A 14 kg plug-in battery drops into the top of a truck and is lifted out by hand several times a day. This part guides it on three sides; the frame's cross wall closes the fourth.

Datum: the cross wall's rear face, on the centre line, at the top of the well's floor plate.

- Battery: 220 mm wide, 108 mm deep, with 8 mm corner radii. Its front is 2 mm behind the datum face.
- Floor plate at height 0 and frame top plate at 249 mm, both welded to this part. The top plate's opening is 224 x 112 mm.
- On each side, a linkage pin lies 30 mm behind the datum and 68 mm up. Its end is 121 mm from the centre line. With the battery out, circlip pliers must reach it from inside the well.

The battery needs a smooth shaft with a little play. I leave 2 mm all round, so the inside measures 224 x 112 mm and lines up with the opening above. The battery can't catch on a step on its way in.

One laser-cut strip of 3 mm S235, bent twice, makes the two sides and the back. The cross wall is already there, so a fourth side would only add weight and a weld. The bends are 3 mm inside, tighter than the battery's 8 mm corners, so the battery never rides on them.

Its outer faces are 115 mm from the centre line, 6 mm short of the linkage pins' ends. A 44 mm hole opposite each pin lets the pliers through. The holes are cut in the flat with the outline. The 249 mm height fills the space between floor and top plate, and both edges are welded.

The model, in CadQuery:

```python
"""Battery well, in the truck's coordinates: z is up from the ground, y runs to the rear. The datum lies at (0, 11, 452)."""

import cadquery as cq

TOP_Z, TOP_T = 711, 10
WELL_X = 112
WELL_REAR = 123
WELL_Z = 452
WELL_T = 3
PLIER_HOLE = 44
LIFT = 95
LEVER_Y, LEVER_Z, LINK_RUN = 190, 84, 149
LUG_H = 30
UPPER_Z = 520
PIVOT = (LEVER_Y - LINK_RUN, LEVER_Z + LIFT / 2)
BULKHEAD_Y = PIVOT[0] - LUG_H

UPPER_PIVOT = (PIVOT[0], UPPER_Z)

x, y = WELL_X + WELL_T, WELL_REAR + WELL_T
well = (
    cq.Workplane("XY", origin=(0, BULKHEAD_Y, WELL_Z))
    .box(2 * x, y - BULKHEAD_Y, TOP_Z - TOP_T - WELL_Z, centered=(True, False, False))
    .edges("|Z and >Y")
    .fillet(2 * WELL_T)
    .faces("<Y or <Z or >Z")
    .shell(-WELL_T)
)

# circlip pliers reach the links' pins through here
plier_holes = (
    cq.Workplane("YZ")
    .pushPoints([UPPER_PIVOT])
    .circle(PLIER_HOLE / 2)
    .extrude(2 * x, both=True)
)

result = well.cut(plier_holes)
```
